- Turns a rack's stroke into a 64° swing that drives a ratchet arm, 30 times a minute.
- Datum: shaft axis and the lower washer's top face.
- Rack: module 2, 20°, pitch line 40 mm from the axis, teeth from 7.5 to 25.5 mm up; 880 N at most. Over the swing it meets this part from 270° to 334°, counted anticlockwise from the ratchet arm's dowel, seen from above.
- Shaft: 40 mm track with two drawn-cup needle bearings, 47 mm outside and 12 mm wide, pressed into this part. Grease arrives from the shaft 12.5 mm up, and the rack's mesh needs some of it.
- Washers 54 mm across at both ends, 25.2 mm apart.
- Ratchet arm: a 7 mm plate with a 54 mm bore, its underside level with the lower washer's top face. On radius 31.5 it has M4 threads at 60°, 120°, 180°, 240° and 300°, and a 5 mm dowel at 0°. Its screws go in from above.
- 300 a year.

The rack's pitch line and module settle the teeth: 2 × 40 / 2 = 40. At 880 N on 17.5 mm of shared width, tooth bending is 880 / (17.5 × 2 × 0.39) = 64 MPa. Wear matters more, since the same few teeth work at every stroke, so the part is 16MnCr5, hobbed, case-hardened and ground in the bore, on the hub and on its faces.

It is 25 mm long, which leaves 0.2 mm of end play. The lower 7 mm is a 53.98 mm hub that centres the ratchet arm; the teeth fill the other 18 mm. Counterbores 5 mm deep sink the M4 heads clear of the washer's plane, and 2 mm of steel stays between them and the tooth roots. The dowel hole is 5.06 mm, because the hub already centres the arm and the dowel only has to fix its angle.

A 2 mm radial hole leads grease from between the bearings into a tooth gap.

The part in FreeCAD (millimetres):

```python
"""Pinion."""

import math
import FreeCAD as App
import Part
from FreeCAD import Vector

CAP = {4: (7, 4, 3, 0.7, 4.5, 8), 6: (10, 6, 5, 1, 6.6, 11), 10: (16, 10, 8, 1.5, 11, 16.5)}
LEAD = 0.5  # lead-in chamfer
SLIP = 0.02  # play of a pilot, off the shaft
PRESS = 0.02  # basic interference; the needle bearings' seat takes 1.5 times this
DOWEL_LOOSE = 0.06
DOWEL_D = 5
NEEDLE = (40, 47, 12)
NEEDLE_SEAT = NEEDLE[1] - 1.5 * PRESS
MODULE, TEETH, PRESSURE, BACKLASH = 2, 40, 20, 0.08
PITCH_R, PITCH = MODULE * TEETH / 2, math.pi * MODULE
PINION_HUB_D, CARRIER_T, FACE_W, PINION_SCREW_R = 54, 7, 18, 31.5
PINION_L = CARRIER_T + FACE_W
RING_ANGLES, SINK_M4 = (60, 120, 180, 240, 300), 5  # five screws; the dowel stands at 0
MESH_HOLE_D, MESH_HOLE_ANGLE = 2, 270 + 180 / TEETH  # leads grease from between the needle bearings into the mesh
ORIGIN, Z = Vector(0, 0, 0), Vector(0, 0, 1)


def polar(radius, angle, z=0):
    return Vector(radius * math.cos(math.radians(angle)), radius * math.sin(math.radians(angle)), z)


PINION_SCREWS = [polar(PINION_SCREW_R, a, PINION_L) for a in RING_ANGLES]


def spun(*profile):
    """A solid of revolution about z from (radius, z) corners."""
    points = [Vector(r, 0, z) for r, z in profile]
    return Part.Face(Part.makePolygon(points + points[:1])).revolve(ORIGIN, Z, 360)


def hole(d, deep):
    """A hole down from z = 0 with a chamfered mouth."""
    return spun((0, 0), (d / 2 + LEAD, 0), (d / 2, -LEAD), (d / 2, -deep), (0, -deep))


def counterbored(d, sunk, deep):
    clear, wide = CAP[d][4:]
    return spun((0, 0), (wide / 2, 0), (wide / 2, -sunk), (clear / 2, -sunk), (clear / 2, -deep), (0, -deep))


def tooth_gap():
    """The gap between two involute teeth, the first of which stands on +x."""
    base, root, tip = PITCH_R * math.cos(math.radians(PRESSURE)), PITCH_R - 1.25 * MODULE, PITCH_R + 1.1 * MODULE

    def involute(radius):
        angle = math.acos(base / radius)
        return math.degrees(math.tan(angle) - angle)

    half = math.degrees((PITCH + 2 * BACKLASH) / 4 / PITCH_R) - involute(PITCH_R)
    radii = [base + 0.4 + k * (tip - base - 0.4) / 5 for k in range(6)]
    flanks = [[polar(r, 180 / TEETH + side * (half + involute(r))) for r in radii] for side in (-1, 1)]
    floor = [polar(root, 180 / TEETH + side * half / 2) for side in (-1, 1)]
    curves = []
    for flank in flanks:
        curve = Part.BSplineCurve()
        curve.interpolate(flank)
        curves.append(curve.toShape())
    top = Part.makeLine(flanks[0][-1], flanks[1][-1])
    bottom = Part.makePolygon([flanks[0][0], *floor, flanks[1][0]])
    return Part.Face(Part.Wire([curves[0], top, curves[1], *bottom.Edges]))


def pinion_profile():
    bore, hub, tip = NEEDLE_SEAT / 2, (PINION_HUB_D - SLIP) / 2, PITCH_R + MODULE
    return [(bore + LEAD, PINION_L), (bore, PINION_L - LEAD), (bore, LEAD), (bore + LEAD, 0), (hub - LEAD, 0), (hub, LEAD), (hub, CARRIER_T),
            (tip - LEAD, CARRIER_T), (tip, CARRIER_T + LEAD), (tip, PINION_L - LEAD), (tip - LEAD, PINION_L)]


# turned by half a tooth, so that the seam falls in a gap and leaves the tooth tips whole
pinion = spun(*pinion_profile()).rotated(ORIGIN, Z, 180 / TEETH)
gap = tooth_gap().extrude(Vector(0, 0, PINION_L))
pinion = pinion.cut([gap.rotated(ORIGIN, Z, k * 360 / TEETH) for k in range(TEETH)])

screw_hole = counterbored(4, SINK_M4, FACE_W)
holes = [screw_hole.translated(p) for p in PINION_SCREWS]
holes.append(hole(DOWEL_D + DOWEL_LOOSE, FACE_W).translated(Vector(PINION_SCREW_R, 0, PINION_L)))
holes.append(Part.makeCylinder(MESH_HOLE_D / 2, 2 * PITCH_R, Vector(0, 0, PINION_L / 2), polar(1, MESH_HOLE_ANGLE)))

result = pinion.cut(holes)
Part.show(result)
```
